A hanging blade head slides up and down on two tubular legs, and this part guides one leg at the foot of its post. The leg is 50 × 30 mm outside; the post is a 60 × 40 tube with 2 mm walls, open below, with an M5 thread in one 40 mm face, 16 mm above its foot. The head's crossbar comes up against the guide's underside, which must lie 4 mm below the post. With the head fully down, drag on one blade presses the leg against a 30 mm face with about 7 kN. A shoe on the leg's top then runs in the post about 100 mm above its foot, with 0.3 mm a side. Water and silt, no grease; 40 a year.

A plastic lining keeps steel from rubbing on steel and scrapes caked silt off the leg; fine silt still passes through the gap between them. At 40 a year a mould is out of reach, so the bush is printed in PA12, in one piece with its flange and screw tab.

The sleeve reaches 30 mm up into the post with 0.2 mm of room a side. Its 30.6 × 50.6 mm opening gives the leg 0.3 mm a side, which leaves a 2.5 mm wall. The drag presses that wall between leg and post: 7,000 / (24 × 30) = 10 MPa if it bore evenly, low for the material. It does not: with 0.3 mm of play here, the sleeve's own 0.2 mm in the post and 0.3 mm at the shoe, the leg leans by 0.8 / 100 × 30 = 0.24 mm over the sleeve's height, while 10 MPa squeezes the wall by only 2.5 × 10 / 1,700 = 0.015 mm. Only about the lowest 10.4 mm then carry the load: 7,000 / (24 × 10.4) = 28 MPa on average and twice that, 56 MPa, at the edge, where printed PA12 yields at some 45 MPa. The lower edge will bed in by a tenth or two, which the wall can spare; check the leg's play after the first hard runs.

A 4 mm flange covers the post's foot and stops the rising crossbar. From it a 4 mm tab runs up outside the post to the M5 screw, so the bush comes out downwards once that screw is removed. The sleeve's top edge is chamfered to find its way in.

The part in OpenSCAD (millimetres):

```openscad
// Post bush. z = 0 is the post's foot. It guides the leg, and stops the head as it rises.

$fn = 96;
eps = 0.01;

tube = 40;
tube_t = 2;
tube_r = 3;
nose_post_w = 60;
nose_foot_z = 236;
leg_size = [50, 30];
leg_play = 0.6;
bush_flange = 4;
bush_sleeve = 30;
bush_tab = 4;
bush_screw_z = 252;
bush_chamfer = 1;
tab_w = 20;
screw_d = 5.5;

post_room = [tube - 2 * tube_t, nose_post_w - 2 * tube_t];

screw = bush_screw_z - nose_foot_z;

module rounded_rectangle(size, r) {
    offset(r = r)
        square([size[0] - 2 * r, size[1] - 2 * r], center = true);
}

module flange() {
    translate([0, 0, -bush_flange])
        linear_extrude(bush_flange)
            rounded_rectangle([tube - 1, nose_post_w], tube_r);
}

// The sleeve fills the post's room, with a chamfer around its top.
module sleeve() {
    x = (post_room[0] - 0.4) / 2 - tube_r;
    y = (post_room[1] - 0.4) / 2 - tube_r;
    hull()
        for (sx = [-1, 1], sy = [-1, 1])
            translate([sx * x, sy * y, -eps]) {
                cylinder(h = bush_sleeve - bush_chamfer + eps, r = tube_r);
                cylinder(h = bush_sleeve + eps, r = tube_r - bush_chamfer);
            }
}

// The tab stands outside the post and takes the screw.
module tab() {
    translate([0, nose_post_w / 2 + bush_tab, 0])
        rotate([90, 0, 0])
            linear_extrude(bush_tab) {
                translate([-tab_w / 2, -bush_flange])
                    square([tab_w, screw + bush_flange]);
                translate([0, screw])
                    circle(d = tab_w);
            }
    // its root in the flange
    translate([-tab_w / 2, nose_post_w / 2 - 1, -bush_flange])
        cube([tab_w, 2, bush_flange]);
}

difference() {
    union() {
        flange();
        sleeve();
        tab();
    }

    // the leg's way through
    translate([0, 0, -bush_flange - eps])
        linear_extrude(bush_flange + bush_sleeve + 2 * eps)
            rounded_rectangle([leg_size[1] + leg_play, leg_size[0] + leg_play], tube_r);

    // the screw's hole, through the tab and the wall behind it
    translate([0, 0, screw])
        rotate([-90, 0, 0])
            cylinder(h = nose_post_w, d = screw_d);
}
```
